This base carries the parts of a 400 V, 32 A meter and clips onto a 35 mm rail with 1 mm lips, inside a closed box at up to +50 °C; 10,000 a year. From the rail's centre at lip height, x along the rail, four copper bars 6.5 x 3 x 86.4 mm lie along y at x = ±8.5 and ±25.5, tops at z = 15.5, with clamps 10.9 wide at y = ±38.2, 4 mm ferrules entering at z = 10.5, and ring sensors 16.5 across and 16 long round three bars at y = 14. A 72 x 90 mm case closes it at z = 15.5; 2.9 mm screws hold the case at (±17, ±27.4) and a board at (±17, -2), both at z = 28, and underneath a sprung latch, 12 wide and 16 over its flanges, slides 3.5 mm along y to a stop screw at y = -39.5.

Everything hangs on one piece with many small walls beside live metal, so I chose flame-rated PC-ABS, which flows easily, with 1.6 mm outer walls. That choice fails: PC-ABS softens near 90 °C under load, and plastic that holds live terminals has to pass the ball-pressure test at 125 °C. The material must change to flame-rated polycarbonate, which passes; the shape can stay.

The rail recess is 35.3 mm wide. Two fixed teeth reach 1.5 mm behind one lip, and two small lips carry the latch's flanges. All of these are undercuts, so the floor has windows over them and the mould's core reaches through; no slides are needed there.

Each bar lies in 6.9 mm notches, which hold it sideways. Partitions, 1.2 mm thick at the joint, close every clamp into its own pocket, and an inner wall stops the ferrule. The wire mouths are 7.4 mm wide, and side cores form them. Cross walls with round saddles carry the sensors.

Six posts rise to z = 28 for board and case screws. They are cored from below to avoid sink marks. The stop screw has a blind boss, so its tip stays away from live parts.

CAD program (build123d, mm):

```python
"""Meter base."""

from math import radians, tan
from build123d import *

DRAFT = 0.5
PLAY = 0.2  # a side, between moulded pieces
TAPPING_D = 2.9
PILOT_D = 2.4
PILOT_DEPTH = 10.2
RAIL_W = 35
METER_W, NOSE_L = 72, 45
METER_L, METER_WALL, RIB_T = 90, 1.6, 1.2
BACK = -5
METER_SPLIT = 15.5
RECESS_W = 35.3
LIP_SLOT = 1.2
HOOK_REACH = 1.5
TOOTH_W = 10
TOOTH_X = 25.5
LEAD_IN = 2
HOOK_W = 12
GUIDE_W = 2
GUIDE_T = 2.9
GUIDE_L = 9
GUIDE_Y = -24.5
HOOK_SPRING_D = 3
SPRING_SEAT_Y = -32
STOP_Y = -39.5
POLE_PITCH = 17
BAR_W = 6.5
BAR_T = 3
FRAME_Y = 38.2
FERRULE_D, WIRE_STOP_Y, MOUTH_D = 4, 30.4, 7.4  # DIN 46228-4 ferrule, 6 mm2 x 12
CT_D = 16.5
CT_L = 16
CT_Y = 14
POST_D = 6
CASE_SCREW_Y = 27.4
BOARD_SCREW_Y = -2
POWER_Z = 28
POLES = [POLE_PITCH * (k - 1.5) for k in range(4)]  # L1, L2, L3, N
BAR_Z = METER_SPLIT - BAR_T
WIRE_Z = BAR_Z - FERRULE_D / 2
FRAME_W = BAR_W + 2 * PLAY
BOARD_POSTS = [(-POLE_PITCH, BOARD_SCREW_Y), (POLE_PITCH, BOARD_SCREW_Y)]
CASE_POSTS = [(sx * POLE_PITCH, sy * CASE_SCREW_Y) for sx in (-1, 1) for sy in (-1, 1)]
UP = (Align.CENTER, Align.CENTER, Align.MIN)
CUT = Mode.SUBTRACT


def lean(height, draft=DRAFT):
    """What a drafted feature loses across, over its height."""
    return 2 * abs(height) * tan(radians(draft))


def block(width, length, wide_z, narrow_z, x=0, y=0, radius=0, draft=DRAFT):
    """A drafted block, sized at its wide end."""
    with BuildPart() as feature:
        with BuildSketch(Plane.XY.offset(wide_z)), Locations((x, y)):
            RectangleRounded(width, length, radius) if radius else Rectangle(width, length)
        extrude(amount=narrow_z - wide_z)
        sides = feature.faces().filter_by(Plane.XY, reverse=True)
    return feature.solid().draft(sides, Plane((0, 0, wide_z), z_dir=(0, 0, narrow_z - wide_z)), draft)


def peg(d, from_z, to_z, draft=DRAFT):
    """A round boss or core pin of diameter d at from_z; it narrows toward to_z, or widens with a negative draft."""
    return turned((0, from_z), (d, from_z), (d - lean(to_z - from_z, draft), to_z), (0, to_z))


def turned(*outline):
    """An outline of (diameter, z) revolved about z."""
    with BuildPart() as feature:
        with BuildSketch(Plane.XZ):
            Polygon(*[(d / 2, z) for d, z in outline], align=None)
        revolve(axis=Axis.Z)
    return feature.part


def prism(plane, width, *outline):
    """An outline extruded to both sides of its plane."""
    with BuildPart() as feature:
        with BuildSketch(plane):
            Polygon(*outline, align=None)
        extrude(amount=width / 2, both=True)
    return feature.part


def terminal_walls(root_z, bulkhead_y):
    """Bulkheads and partitions that shut each terminal into a pocket, from a floor or ceiling to the joint."""
    thick, end = RIB_T + lean(METER_SPLIT - root_z), (METER_L - METER_WALL) / 2
    with BuildPart() as walls:
        add(block(METER_W - METER_WALL, thick, root_z, METER_SPLIT, y=bulkhead_y))
        with GridLocations(POLE_PITCH, 0, 3, 1):
            add(block(thick, end - bulkhead_y, root_z, METER_SPLIT, y=(end + bulkhead_y) / 2))
        mirror(about=Plane.XZ)
    return walls.part


def foot_windows():
    """Openings in the base's floor over its two rail teeth and the two lips that guide the hook."""
    tooth_l = RECESS_W / 2 - RAIL_W / 2 + HOOK_REACH
    with BuildPart() as windows:
        with Locations((TOOTH_X, (RECESS_W - tooth_l) / 2 - PLAY, -LIP_SLOT)):
            Box(TOOTH_W + 4 * PLAY, tooth_l + 2 * PLAY, LIP_SLOT + METER_WALL, align=UP)
        with Locations(((HOOK_W + GUIDE_W) / 2, GUIDE_Y, -GUIDE_T - PLAY)):
            Box(GUIDE_W + 2 * PLAY, GUIDE_L + 4 * PLAY, GUIDE_T + PLAY + METER_WALL, align=UP)
        mirror(about=Plane.YZ)
    return windows.part


room_w, room_l = METER_W - 2 * METER_WALL, METER_L - 2 * METER_WALL
channel_w, tip, root = HOOK_W + 2 * (GUIDE_W + PLAY), RAIL_W / 2 - HOOK_REACH, RECESS_W / 2 + PLAY
foot_l, foot_y = (METER_L - RECESS_W) / 2 - 2 * METER_WALL, (METER_L + RECESS_W) / 4
with BuildPart() as base:
    add(block(METER_W, METER_L, METER_SPLIT, BACK, radius=2))
    add(block(room_w, room_l, METER_SPLIT, METER_WALL, radius=0.8), mode=CUT)
    # Foot: rail recess, hook channel and cored pads
    add(block(METER_L, RECESS_W + lean(BACK), BACK, 0), mode=CUT)
    add(block(METER_L, 2 * LEAD_IN, BACK, -METER_WALL, y=-RECESS_W / 2), mode=CUT)
    add(block(channel_w, METER_L, BACK, 0, y=-METER_L / 2), mode=CUT)
    add(block(room_w, foot_l, BACK, 0, y=foot_y, radius=0.8), mode=CUT)
    with GridLocations((METER_W + channel_w) / 2, 0, 2, 1):
        add(block((METER_W - channel_w) / 2 - 2 * METER_WALL, foot_l - LEAD_IN, BACK, 0, y=-foot_y - LEAD_IN / 2, radius=0.8), mode=CUT)
    with GridLocations(2 * TOOTH_X, 0, 2, 1):
        add(prism(Plane.YZ, TOOTH_W, (root, -LIP_SLOT), (tip, -LIP_SLOT), (tip, -LIP_SLOT - 1), (root, BACK + 0.5)))
    with Locations((0, GUIDE_Y, BACK)), GridLocations(channel_w - GUIDE_W, 0, 2, 1):
        Box(GUIDE_W, GUIDE_L, -BACK - GUIDE_T - PLAY, align=UP)
    add(foot_windows(), mode=CUT)
    with Locations((0, SPRING_SEAT_Y, 0)):
        Box(HOOK_SPRING_D, 2, HOOK_SPRING_D, align=(Align.CENTER, Align.MAX, Align.MAX))
    # Terminal pockets, seats of the bars, saddles of the transformers
    add(terminal_walls(METER_WALL, WIRE_STOP_Y))
    with Locations((0, CT_Y)), GridLocations(0, CT_L - 4, 1, 2):
        add(block(METER_W - METER_WALL, METER_WALL, METER_WALL, WIRE_Z))
    with Locations(*[(x, 0, BAR_Z) for x in POLES]):
        Box(FRAME_W, 2 * FRAME_Y, BAR_T, align=UP, mode=CUT)
    with Locations(*[Plane.XZ * Pos(x, BAR_Z + BAR_T / 2, -CT_Y) for x in POLES[:3]]):
        Cylinder(CT_D / 2 + 0.1, CT_L, mode=CUT)
    with Locations(*[Plane.XZ * Pos(x, WIRE_Z, side * METER_L / 2) for x in POLES for side in (-1, 1)]):
        Cylinder(MOUTH_D / 2, 3 * METER_WALL, mode=CUT)
    # Posts, cored from behind, and the blind boss of the hook's stop screw
    with Locations(*BOARD_POSTS, *CASE_POSTS):
        add(peg(POST_D, POWER_Z, METER_WALL, -DRAFT))
        add(peg(PILOT_D, POWER_Z, POWER_Z - PILOT_DEPTH + 1), mode=CUT)
        add(peg(POST_D - 2.6, 0, METER_SPLIT + 1.5), mode=CUT)
    with Locations((0, STOP_Y)):
        add(peg(2 * TAPPING_D, METER_WALL, PILOT_DEPTH + METER_WALL))
        add(peg(PILOT_D, 0, PILOT_DEPTH), mode=CUT)
    with GridLocations(room_w - METER_WALL, NOSE_L + 5, 2, 2):  # ribs that locate the case
        add(block(METER_WALL, RIB_T + PLAY, METER_WALL, METER_SPLIT + 3))
        add(block(2 * METER_WALL, 2 * RIB_T, METER_WALL, METER_SPLIT))

result = base.part
```
